- A small lifting finger in a placement head. It fills a gap in a ring-shaped track and raises the roller that stands there.
- Datum: the middle of the floor of a groove in the lifting slide, 8 mm high and 1 mm deep, in which the finger sits. The groove runs right across the slide, which is 16 mm wide there.
- Two M2 x 10 cap screws hold the finger. They come from behind through 5 mm of the slide, 6 mm apart and level with the datum.
- The track's upper face rises away from the slide at 20 degrees. It passes 11.2 mm above the datum at 35.3 mm out. The gap is 12.8 mm wide.
- The roller, 7 mm across and 3 mm wide, rests 33 to 35.5 mm out. Its carrier begins at 35.8 mm.
- Room under the finger near the slide: 5 mm below the datum.
- Stroke 16 mm, several times a second. Peak force 60 N.
- 300 a year.

Rollers cross from track to finger at every step, so the top face must continue the track and resist wear. I mill it from 42CrMo4, hardened and tempered, and blacken it.

It is 12 mm wide, which leaves 0.4 mm on each side of the gap. A level shank, 7.9 mm thick, sits in the groove with 0.1 mm of room and bears against the groove's upper edge, which sets its height. From there the top rises at 20 degrees in the track's plane. It ends 35.3 mm out, just short of the roller's carrier. The underside slopes up too, down to 3 mm at the tip, to save moving mass.

At 60 N and 34 mm the shank sees 2,040 / 125 = 16 MPa. Its two M2 screws are the weak point, with about 260 N each, still well below what they can hold.

The part in CadQuery (millimetres):

```python
"""Lower jaw. Fills the gap in the raceway (the track), and carries the follower (the roller) that stands there.
Drawn from the tip of the head's upright nozzle: the brief's datum lies at (-45, 0, 38), X points out from the slide and Z up."""

import math
import cadquery as cq


def sin(degrees):
    return math.sin(math.radians(degrees))


def cos(degrees):
    return math.cos(math.radians(degrees))


LEAN, CONE_L = 20, 190
RACE_Z = -129
FOLLOWER_R = 57
SEGMENT_W = 12
MOVER_X = (-50, -44)


def at_station(radius, height):
    """(x, z) in the head of a point of the star, at the working station."""
    return -radius * cos(LEAN) - height * sin(LEAN), CONE_L - radius * sin(LEAN) + height * cos(LEAN)


JAW_Z, JAW_T, JAW_MOUTH = 38, 8, FOLLOWER_R + 0.3
JAW_SEAT_X, JAW_ROOM = MOVER_X[1] - 1, 0.1   # each jaw's shank sits in a groove of the mover, against the land between the grooves
SCREW_D, SCREW_PITCH, SCREW_LENGTH, SCREW_GRIP = 2, 0.4, 10, 5
SCREWS_AT = [(y, JAW_Z) for y in (-3, 3)]
THREAD_END = SCREW_LENGTH + 1.5 * SCREW_PITCH + 0.2


def jaw_heel(height, z):
    """Where a jaw's leaning face, at that height of the star, runs into its level shank."""
    return at_station((at_station(0, height)[1] - z) / sin(LEAN), height)


low, high = JAW_Z - JAW_T / 2 + JAW_ROOM, JAW_Z + JAW_T / 2
part = (
    cq.Workplane("XZ")
    .polyline([at_station(JAW_MOUTH, RACE_Z), at_station(JAW_MOUTH, RACE_Z - 3), (-28, low), (JAW_SEAT_X, low), (JAW_SEAT_X, high), jaw_heel(RACE_Z, high)])
    .close()
    .extrude(SEGMENT_W / 2, both=True)
)

# Tapped holes, blind with the tap drill's run-on
threads = (
    cq.Workplane("YZ", origin=(MOVER_X[0] + SCREW_GRIP - 0.5, 0, 0))
    .pushPoints(SCREWS_AT)
    .circle(SCREW_D / 2)
    .extrude(THREAD_END - SCREW_GRIP + 0.5)
)
run_on = (
    cq.Workplane("YZ", origin=(MOVER_X[0] + THREAD_END, 0, 0))
    .pushPoints(SCREWS_AT)
    .circle((SCREW_D - SCREW_PITCH) / 2)
    .extrude(1.6 * SCREW_PITCH)
)

result = part.cut(threads).cut(run_on)
```
